This part closes the top of a heat press's swinging arm and links the arm to the screw that sets its height.

Measured from the top end of the arm's sleeve, on its axis:
- Sleeve: 55 mm outside, threaded M55 x 1.5 over its top 11 mm.
- A 12 mm screw passes through the middle. Between a 24 mm washer above and a 26 mm thrust bearing below, the screw leaves 5.6 mm for this part, including play.
- At the lowest setting the part's underside comes down on the end of a column tube, 44.4 mm outside and 35 inside, and acts as the stop.
- A cover surrounds it with an opening of 62.4 mm at the narrowest, up to 2 mm above the sleeve's end; above that there is more room.
- Pressing pushes the arm up against the washer with 2,500 N.
- It is tightened by hand or with a hook spanner.
- 20,000 a year.

Pressing pulls on the thread and pushes on the middle, so the part is a cup with a solid floor. The floor is 5 mm thick, which leaves 0.6 mm of play between washer and bearing. A rim standing 4 mm above the floor stiffens its edge. The skirt reaches 10 mm down the sleeve, with about 3 mm of metal outside the thread. A relief of 55.4 mm, 3 mm long, lets the thread run out, so that the floor seats on the sleeve's end.

A die casting in A380 forms the cup and its grips in one shot; only the bores and the thread are turned. Eight lugs round the outside, reaching to 70 mm, give hand or spanner a hold. They start 2.5 mm above the sleeve's end, over the surrounding cover. The outside is widest, 62 mm, at that same level, where the die parts, and narrows slightly both ways as draft. The middle hole is 13 mm for the 12 mm screw.

The model, in FreeCAD:

```python
"""Sleeve cap."""

import math

import FreeCAD as App
import Part
from FreeCAD import Vector

SLEEVE_D = 55
SLEEVE_Z = (184, 328)
SHROUD_Z = 330
CAP_D, CAP_LUG_D, CAP_H, CAP_FLOOR, CAP_SKIRT, CAP_RECESS, CAP_LUGS = 62, 70, 9, 5, 10, 56, 8
CAP_RELIEF, CAP_HOLE, CAP_PART = (55.4, 3), 13, SHROUD_Z + 0.5 - SLEEVE_Z[1]  # the cap screws down on to the sleeve's end

Z_AXIS = Vector(0, 0, 1)


def circle_edges(shape, radius, z):
    return [
        e for e in shape.Edges
        if isinstance(e.Curve, Part.Circle)
        and abs(e.Curve.Radius - radius) < 1e-4
        and abs(e.Curve.Center.z - z) < 1e-4
    ]


def lug_section(z, inset):
    x, dx, dy, r = CAP_LUG_D / 2 - 3, 6 / 2 - 1.5, 11 / 2 - 1.5, 1.5 - inset
    centres = [(x + dx, dy), (x - dx, dy), (x - dx, -dy), (x + dx, -dy)]
    arcs = [Part.makeCircle(r, Vector(cx, cy, z), Z_AXIS, i * 90, (i + 1) * 90)
            for i, (cx, cy) in enumerate(centres)]
    edges = []
    for i, arc in enumerate(arcs):
        following = arcs[(i + 1) % 4]
        start = arc.valueAt(arc.LastParameter)
        end = following.valueAt(following.FirstParameter)
        edges += [arc, Part.makeLine(start, end)]
    return Part.Wire(edges)


def cap_body():
    points = [(0, -CAP_SKIRT), (CAP_D / 2 - 0.3, -CAP_SKIRT), (CAP_D / 2, CAP_PART), (CAP_D / 2 - 0.3, CAP_H),
              (CAP_RECESS / 2, CAP_H), (CAP_RECESS / 2 - 0.5, CAP_FLOOR), (0, CAP_FLOOR)]
    profile = Part.makePolygon([Vector(x, 0, z) for x, z in points + points[:1]])
    cap = Part.Face(profile).revolve(Vector(0, 0, 0), Z_AXIS, 360)

    # recess floor, then the rim's outer and inner edges
    cap = cap.makeFillet(1, circle_edges(cap, CAP_RECESS / 2 - 0.5, CAP_FLOOR))
    cap = cap.makeFillet(1, circle_edges(cap, CAP_D / 2 - 0.3, CAP_H))
    cap = cap.makeFillet(0.8, circle_edges(cap, CAP_RECESS / 2, CAP_H))

    lug_h = CAP_H - CAP_PART - 1.5
    lug = Part.makeLoft(
        [lug_section(CAP_PART, 0), lug_section(CAP_PART + lug_h, lug_h * math.tan(math.radians(3)))],
        True, True)
    return cap.multiFuse([lug.rotated(Vector(0, 0, 0), Z_AXIS, i * 360 / CAP_LUGS) for i in range(CAP_LUGS)])


result = (
    cap_body()
    .cut(Part.makeCylinder(SLEEVE_D / 2, CAP_SKIRT, Vector(0, 0, -CAP_SKIRT)))
    .cut(Part.makeCylinder(CAP_RELIEF[0] / 2, CAP_RELIEF[1], Vector(0, 0, -CAP_RELIEF[1])))
    .cut(Part.makeCylinder(CAP_HOLE / 2, 2 * CAP_H, Vector(0, 0, -CAP_H)))
    .removeSplitter()
)
Part.show(result)
```
